Design the body of a vacuum robot's first arm link. Shoulder axis: x = 0; elbow axis: x = 200. A plate closes it from below and carries it on the shoulder: 4 mm thick under the walls, 8 mm between them, where it fits the link's pocket with 0.1 mm of play all round; z = 0 is the plate's underside.

- Top face: z = 50. Elbow housing on it: pilot 104 mm, six M5 screws from below on 118 mm.
- Inside, up to z = 33: a pulley 126 mm across at the shoulder and a belt to the elbow. Idler: M5 at (138, 27).
- Cable tray: M4 at (70, ±21), z = 37. Cable clip: M5 at (122, 0).
- Shoulder screws on 58 mm and a plug at x = 32 to 46 are reached from above. Cap: three M3 on 136 mm, one at (-68, 0).
- Plate and cover: M4 at (30, ±84.5), (-33.6, ±72.1), (-74.7, ±27.2), (110, ±90.5), (229.8, ±73.7), (279.5, 0).
- Zero pins, 6 mm: through (80, -90.5); into the top at (100, -63).
- Bending: 50 N m. 200 a year.

The link is a box open at the bottom, pocketed from one aluminium billet. At 200 a year that needs no pattern, and solid stock has no pores to trap gas in vacuum.

Walls are 11 mm thick, so the M4 threads for plate and cover and the through pin stand in their middle. The ends have 85 mm radius, leaving 74 mm inside: 11 mm clear of the pulley. The sides widen to 192 mm between them.

Two walls, 46 mm high, have a section modulus of about 7,800 mm³. Under 50 N m they see 6.4 MPa even without the roof.

The 10 mm roof carries the elbow housing. Its 104 mm bore and the shoulder's 124 mm hatch are cut in the same set-up. The hatch exposes both screws and plug.

Two bosses, 3 mm high, bring the tray to z = 37. Between the bores a channel, 30 mm wide and 7.5 mm deep, gives cables 10.5 mm over the tray, where the plain roof would leave 3 mm.

The part in CadQuery (millimetres):

```python
"""Lower link."""

import math
import cadquery as cq

LOWER_LINK = 200
SLIP = 0.03
LEAD_IN = 0.5
PITCH = {3: 0.5, 4: 0.7, 5: 0.8, 6: 1, 8: 1.25}
TAP_DRILL = {3: 2.5, 4: 3.3, 5: 4.2, 6: 5}
CLEARANCE = {3: 3.4, 4: 4.5, 5: 5.5, 6: 6.6, 8: 9}
DRILL_POINT = 140


def polar(r, angle, at=(0, 0)):
    return at[0] + r * math.cos(math.radians(angle)), at[1] + r * math.sin(math.radians(angle))


def bolt_circle(d, count, start=0, at=(0, 0)):
    return [polar(d / 2, start + 360 * k / count, at) for k in range(count)]


def both_sides(*points):
    return [(x, side * y) for x, y in points for side in (1, -1)]


def top(points, z):
    """Places on a face that looks up."""
    return [cq.Location((x, y, z)) for x, y in points]


def under(points, z):
    """Places on a face that looks down."""
    return [cq.Location((x, y, z), (180, 0, 0)) for x, y in points]


CLIP_REACH = {5: 11.5, 7: 12, 11: 13.5, 12: 13.5}  # for each size, from the bundle's axis to the screw
ARM_CLIP_D = 7
IDLER_AT = (135, 27)
IDLER_THROW = 3
LOWER_H = 50
LOWER_R = 85
LOWER_WAIST = 96
LOWER_KINKS = (70, 150)
LINK_PLATE_T, LINK_EDGE = 4, 1.5
LINK_WALL = 11
LINK_SCREW_IN = 5.5
LOWER_ROOF = 10
SHOULDER_HATCH_D = 124
SHOULDER_CAP_SCREWS = bolt_circle(136, 3, 60)
CHANNEL_X, CHANNEL_W, CHANNEL_DEEP = (40, 112), 30, 7.5  # cable way in the roof
TRAY_SCREWS = both_sides((70, 21))
TRAY_BOSS = (10, 3)
CLIP_AT = (122, -12)  # this clip holds the cables ahead of their coil
CLIP_SCREW = (CLIP_AT[0], CLIP_AT[1] + CLIP_REACH[ARM_CLIP_D])
MASTER_D, MASTER_DEEP = 6, 6  # a pin of this size zeroes shoulder and elbow
SHOULDER_MASTER = (80, -90.5)  # it drops through this link's wall into the fixed disc under the arm, at the shoulder's zeroing angle
ELBOW_MASTER = (100, 63)  # measured from the elbow along the upper link: it drops through that link's wall into this one when the arm is folded
ELBOW = (LOWER_LINK, 0)
LOWER_PLATE_SCREWS = both_sides((30, 84.5), *(polar(LOWER_R - LINK_SCREW_IN, a) for a in (115, 160)))
LOWER_COVER_SCREWS = both_sides((110, LOWER_WAIST - LINK_SCREW_IN)) + [polar(LOWER_R - LINK_SCREW_IN, a, ELBOW) for a in (68, 0, -68)]
ELBOW_PILOT_D = 104
ELBOW_RING_SCREWS = bolt_circle(118, 6, at=ELBOW)


def stepped_holes(places, *corners):
    """A hole down -z from each place, given by the corners (diameter, depth) of its wall."""
    points = [(0, -corners[0][1])] + [(d / 2, -depth) for d, depth in corners]
    if corners[-1][0]:
        points.append((0, -corners[-1][1]))
    hole = cq.Workplane("XZ").polyline(points).close().revolve(360, (0, 0), (0, 1)).val()
    return cq.Workplane(obj=cq.Compound.makeCompound([hole.moved(place) for place in places]))


def drill_point(d):
    return d / 2 / math.tan(math.radians(DRILL_POINT / 2))


def blind_holes(places, d, depth):
    return stepped_holes(places, (d, 0), (d, depth), (0, depth + drill_point(d)))


def tapped_holes(places, size, depth):
    core, drilled = TAP_DRILL[size], depth + 1.6 * PITCH[size]
    return stepped_holes(places, (size, 0), (size, depth), (core, depth), (core, drilled), (0, drilled + drill_point(core)))


def lead_in_bore(places, d, depth):
    return stepped_holes(places, (d + 2 * LEAD_IN, 0), (d, LEAD_IN), (d, depth))


def tangent_angle(r, point):
    """Where the upper tangent from a point meets a circle about the origin."""
    return math.degrees(math.atan2(point[1], point[0]) + math.acos(r / math.hypot(*point)))


def lower_outline(inset=0, z=0):
    """Round ends, and three straight runs a side."""
    r, (near, far) = LOWER_R - inset, ((x, LOWER_WAIST - inset) for x in LOWER_KINKS)
    start = polar(r, tangent_angle(r, near))
    end = polar(r, 180 - tangent_angle(r, (LOWER_LINK - far[0], far[1])), ELBOW)
    return (
        cq.Workplane("XY", origin=(0, 0, z))
        .moveTo(*start)
        .lineTo(*near)
        .lineTo(*far)
        .lineTo(*end)
        .threePointArc((LOWER_LINK + r, 0), (end[0], -end[1]))
        .lineTo(far[0], -far[1])
        .lineTo(near[0], -near[1])
        .lineTo(start[0], -start[1])
        .threePointArc((-r, 0), start)
        .close()
    )


LOWER_CEILING = LOWER_H - LOWER_ROOF
TRAY_Z = LOWER_CEILING - TRAY_BOSS[1]


def lower_room():
    """It leaves two bosses for the tray."""
    bosses = (
        cq.Workplane("XY", origin=(0, 0, TRAY_Z))
        .pushPoints(TRAY_SCREWS)
        .circle(TRAY_BOSS[0] / 2)
        .extrude(TRAY_BOSS[1])
    )
    return (
        lower_outline(LINK_WALL)
        .extrude(LOWER_CEILING)
        .edges("|Z and (>Y or <Y)")
        .fillet(40)
        .cut(bosses)
    )


def cable_channel():
    start, end = CHANNEL_X
    return (
        cq.Workplane("XY")
        .center((start + end) / 2, 0)
        .slot2D(end - start, CHANNEL_W)
        .extrude(LOWER_CEILING + CHANNEL_DEEP)
    )


link = (
    lower_outline(z=LINK_PLATE_T)
    .extrude(LOWER_H - LINK_PLATE_T)
    .faces(">Z")
    .edges()
    .chamfer(LINK_EDGE)
    .cut(lower_room())
    .cut(cable_channel())
)

for at, d in (((0, 0), SHOULDER_HATCH_D), (ELBOW, ELBOW_PILOT_D)):
    link = link.cut(lead_in_bore(top([at], LOWER_H), d, LOWER_ROOF))

elbow_master = (ELBOW[0] - ELBOW_MASTER[0], ELBOW[1] - ELBOW_MASTER[1])
link = (
    link.cut(tapped_holes(under(LOWER_PLATE_SCREWS + LOWER_COVER_SCREWS, LINK_PLATE_T), 4, 9.5))
    .cut(tapped_holes(under(TRAY_SCREWS, TRAY_Z), 4, 8.5))
    .cut(tapped_holes(top(SHOULDER_CAP_SCREWS, LOWER_H), 3, 5.5))
    .cut(blind_holes(top([elbow_master], LOWER_H), MASTER_D + SLIP, MASTER_DEEP))
)

link = (
    link.copyWorkplane(cq.Workplane("XY", origin=(0, 0, LOWER_H)))
    .pushPoints(ELBOW_RING_SCREWS)
    .hole(CLEARANCE[5], LOWER_ROOF)
    .pushPoints([(IDLER_AT[0] + IDLER_THROW, IDLER_AT[1]), CLIP_SCREW])
    .hole(5, LOWER_ROOF)
    .pushPoints([SHOULDER_MASTER])
    .hole(MASTER_D + SLIP, LOWER_H)
)

result = link
```
